- Drives two toothed belts that raise and lower a crosshead across a machine. Both ends must move alike.
- All positions are from the machine's middle, along the shaft.
- A hollow-shaft reducer at 0: 40 mm bore, 170 mm wide, 12 mm keyway. Peak torque 217 N m, reversing 45 times a minute.
- Belt pulleys at ±1,045: 40 mm bore, 12 mm keyways. Each takes half the torque and, with both strands of its belt taut, pulls down with 3.4 kN.
- Flange bearings, 40 mm bore, with their balls at ±1,112. They are bolted to the inner faces of side walls at ±1,133, whose outer faces are at ±1,143.
- The shaft shouldn't stick out of the walls.
- Yearly need: 20.

With the reducer in the middle, both halves twist equally and the crosshead stays level. At 108 N m over 1,045 mm, a 40 mm steel shaft winds up 0.006 rad, or 0.4 mm at a belt of 64 mm radius. Driven from one end, the far belt would lag behind the near one.

Each pulley hangs 67 mm inside its bearing, so the bending is 3.4 kN x 67 mm = 228 N m. On the 35 mm left under a keyseat this gives 54 MPa, with 13 MPa of torsion. Both are low enough for 304 stainless under constant reversal.

It is a plain bar, ground 0.03 mm under 40 mm and sawn to 2,264 mm, so each end stops 1 mm short of its wall. Three keyseats, 12 mm wide and 56 mm long, are milled in one line. At the reducer the key pushes with 10.8 kN on a flank of 5 x 44 mm, or 49 MPa.

The part in CadQuery (millimetres):

```python
"""Lift shaft."""

import cadquery as cq

SHAFT_PLAY = 0.03
HALF, PLATE = 1143, 10
INNER = HALF - PLATE
MAIN_SHAFT = 40
LIFT_Y = 1045


def keyseats(d, key, places):
    """DIN 6885 seats in a shaft along z. key: width, height, length."""
    return (
        cq.Workplane("YZ", origin=(key_floor(d, key), 0, 0))
        .pushPoints([(0, z) for z in places])
        .slot2D(key[2], key[0], 90)
        .extrude(key[1])
    )


def key_floor(d, key):
    return d / 2 - {12: 5, 8: 4, 6: 3.5}[key[0]]


BIG_KEY = (12, 8, 56)
LIFT_KEYS = (-LIFT_Y, 0, LIFT_Y)

shaft = (
    cq.Workplane("XY")
    .cylinder(2 * (INNER - 1), (MAIN_SHAFT - SHAFT_PLAY) / 2)  # too long for the lathe, so the lead-ins are in the bores
    .cut(keyseats(MAIN_SHAFT, BIG_KEY, LIFT_KEYS))
)

result = shaft
```
